This block closes a robot head's pedestal and holds the bearings on which the neck turns. Datum: the turning axis at the underside, y to the rear, z up.

- Two 6803 bearings (17 × 26 × 5 mm), bonded in from below, with a 4.5 mm spacer ring between them and another under the lower one. A 19.6 mm spindle passes out at the top.
- Tilting moment: 3.5 N m in ordinary work, about 10 N m in rare stalls.
- A 4 mm pin, 20 mm behind the axis at rest, turns with the neck and reaches 3 mm below the top face. It must be stopped at 75° each way.
- Walls below: M3 threads at (±28, −20) and (±28, 52).
- Yaw servo plate below: M3 screws at (±18.5, −20) and (±18.5, 4).
- Covers at y = −38 and y = 70: M3 screws at x = ±28, z = 15.
- A cable harness with plugs needs a 26 × 12 mm passage at y = 59.
- The covers are 64 mm wide. 20 a year.

The bearing stack sets the height. Two bearings and two spacers need a seat 2 × 5 + 2 × 4.5 = 19 mm deep, and a 2 mm lip above stops the upper outer ring, so the block is 21 mm thick. The lip's 23 mm opening clears the spindle.

I mill it from 6061, 64 × 108 mm. The 26.03 mm seat is bored in the same set-up as the face that stands on the walls, so the neck turns square to the base.

Bearing centres are 9.5 mm apart: 3.5 / 0.0095 = 370 N each in ordinary work. Rare stalls reach 1,050 N, slightly above a static rating of about 900 N, which I accept for the low height.

An arc groove, 4.8 mm wide and 4 mm deep, is the turn stop. Its ends are the stops, so no extra piece is needed. Wall screws sink into 3 mm counterbores, out of the turntable's way.

The part in build123d (millimetres):

```python
"""Pedestal top."""

from build123d import *

LEAD_IN = 0.4
PEDESTAL_HALF, PEDESTAL_FRONT, PEDESTAL_BACK = 32, -38, 70
WALL_T = 8
WALL_H = 65
TOP_T = 21
WALL_X = PEDESTAL_HALF - WALL_T / 2
WALL_SCREWS = [(s * WALL_X, y) for s in (1, -1) for y in (PEDESTAL_FRONT + 18, PEDESTAL_BACK - 18)]
COVER_SCREWS = [(s * WALL_X, z) for s in (1, -1) for z in (8, WALL_H + TOP_T - 6)]
HARNESS_HOLE_Y, HARNESS_HOLE = 59, (26, 12)
YAW_BEARING = (17, 26, 5)  # 6803
YAW_SEAT_D = YAW_BEARING[1] + 0.03
YAW_LIP = 2
YAW_LIP_D = 23
YAW_PIN_R = 20
YAW_GROOVE = (4.8, 4)
YAW_STOP_AT = 74
MOUNT_SCREWS = [(s * 18.5, y) for s in (1, -1) for y in (-20, 4)]
Y = Vector(0, 1, 0)
Z = Vector(0, 0, 1)
FROM_BASE = (Align.CENTER, Align.CENTER, Align.MIN)


def block(x0, x1, y0, y1, z0, z1, mode=Mode.ADD):
    with Locations(((x0 + x1) / 2, (y0 + y1) / 2, (z0 + z1) / 2)):
        Box(abs(x1 - x0), abs(y1 - y0), abs(z1 - z0), mode=mode)


def pegs(starts, way, d, length, mode=Mode.ADD):
    with Locations(*[Plane(start, z_dir=way) for start in starts]):
        Cylinder(d / 2, length, align=FROM_BASE, mode=mode)


def holes(starts, way, d, depth):
    pegs(starts, way, d, depth, Mode.SUBTRACT)


PITCH = {2: 0.4, 2.5: 0.45, 3: 0.5, 4: 0.7}


def tapped(starts, way, d, depth):
    """Blind threads, drilled three pitches deeper."""
    holes(starts, way, d, depth)
    holes(starts, way, d - PITCH[d], depth + 3 * PITCH[d])


def countersunk(starts, way, d, head, depth):
    holes(starts, way, d, depth)
    with Locations(*[Plane(start, z_dir=way) for start in starts]):
        Cone(head / 2, d / 2, (head - d) / 2, align=FROM_BASE, mode=Mode.SUBTRACT)


def level(points, z):
    return [(x, y, z) for x, y in points]


def top_cover_threads():
    return [((x, y, z - WALL_H), way) for x, z in COVER_SCREWS if z > WALL_H for y, way in ((PEDESTAL_FRONT, Y), (PEDESTAL_BACK, -Y))]


with BuildPart() as top:
    block(-PEDESTAL_HALF, PEDESTAL_HALF, PEDESTAL_FRONT, PEDESTAL_BACK, 0, TOP_T)
    countersunk([(0, 0, 0)], Z, YAW_SEAT_D, YAW_SEAT_D + 2 * LEAD_IN, TOP_T - YAW_LIP)  # seat of two 6803 bearings
    holes([(0, 0, 0)], Z, YAW_LIP_D, TOP_T)
    with BuildSketch():
        with Locations((0, HARNESS_HOLE_Y)):
            SlotOverall(*HARNESS_HOLE)
    extrude(amount=TOP_T, mode=Mode.SUBTRACT)
    with BuildSketch(Plane.XY.offset(TOP_T)):
        with BuildLine(mode=Mode.PRIVATE):
            track = CenterArc((0, 0), YAW_PIN_R, 90 - YAW_STOP_AT, 2 * YAW_STOP_AT)
        SlotArc(track, YAW_GROOVE[0])
    extrude(amount=-YAW_GROOVE[1], mode=Mode.SUBTRACT)
    with Locations(*level(WALL_SCREWS, TOP_T)):
        CounterBoreHole(1.7, 3, 3)
    tapped(level(MOUNT_SCREWS, 0), Z, 3, 7)
    for start, way in top_cover_threads():
        tapped([start], way, 3, 7)

result = top.part
```
